This wall closes the end of a rail carriage and meets the buffer at the end of the track. Heights are from the floor, widths from the rail's centre.

1. It stands between two side plates whose inner faces are 220 mm apart and whose ends are flush with its outer face. The carriage's lower edge is at 285, and a sloped plate begins at 403.
2. The rail head is 51 wide, its top at 304, and runs through below.
3. Behind the wall sit two roller holders with M8 threads at ±47.5 and ±87.5, heights 340 and 385. They fill the corners between the wall and the side plates from 305 to 400.
4. A lug 30 wide, from 325 to 385, stands on the inner face at the centre. Safety hooks load it with up to 12 kN, 65 mm behind the wall.
5. A flat buffer 200 wide, from 350 upward, strikes the outer face with 150 J. Nothing may stand proud there.
6. Make 48 a year, for a hall with cutting dust.

The outer face has to be both a screw seat and a flat buffer face, and that sets the plate. It is S235, 15 mm thick, laser-cut to 220 × 117 and welded between the side plates, with the lug welded to its back. The roller holders leave no room for a fillet weld in the corners behind it, so the seams to the side plates must lie in the outer face. Square edges would leave no groove for them, so both upright edges have a 6 mm bevel at 45 degrees on the outer side. The bevels begin 104 from the centre, and the buffer ends at 100.

A notch 62 wide and 31 high lets the rail through, with 5.5 mm free on each side of the head and 12 above it.

Eight 9 mm holes take M8 button screws for the roller holders. Each has a milled seat 17 across and 5 deep. The heads are 4.4 high, so they lie 0.6 below the face and the buffer lands on the plate. Under each head 10 mm of steel remains. Only these seats and the bevels need the mill; the outline and notch come from the laser, and the plate is tumbled before welding.

The part in CadQuery (millimetres):

```python
"""Truck nose, the end wall of the rail carriage. It is drawn lying down: x runs from the rail's centre, y is the height from the floor, and the outer face is on z = 0."""

import cadquery as cq

BOTH = (-1, 1)

CLEAR = {3: 3.4, 4: 4.5, 5: 5.5, 6: 6.6, 8: 9, 10: 11, 12: 13.5, 16: 17.5}
TRUCK_W = 240
TRUCK_BOTTOM = 285
SIDE_T = 10
NOSE_T = 15
INSIDE = TRUCK_W - 2 * SIDE_T
NOSE_H = 117
NOSE_NOTCH = (62, 31)
NOSE_BEVEL = 6  # the groove for the seams to the side plates
ROLLER_BLOCK = (85, 55, 95)
ROLLER_BLOCK_X = (INSIDE - ROLLER_BLOCK[0]) / 2
NOSE_SCREW_X, NOSE_SCREW_ZS, NOSE_RECESS = 20, (340, 385), (17, 5)

NOSE_SCREWS = [(s * ROLLER_BLOCK_X + u * NOSE_SCREW_X, z) for s in BOTH for u in BOTH for z in NOSE_SCREW_ZS]


def make_truck_nose():
    base = cq.Workplane("XY", origin=(0, TRUCK_BOTTOM, -NOSE_T))
    notch = base.box(*NOSE_NOTCH, NOSE_T, centered=(True, False, False))
    return (
        base.box(INSIDE, NOSE_H, NOSE_T, centered=(True, False, False))
        .faces(">Z")
        .edges("|Y")
        .chamfer(NOSE_BEVEL)
        .cut(notch)
        .faces(">Z")
        .workplane(origin=(0, 0, 0))
        .pushPoints(NOSE_SCREWS)
        .cboreHole(CLEAR[8], *NOSE_RECESS)
    )


result = make_truck_nose()
```
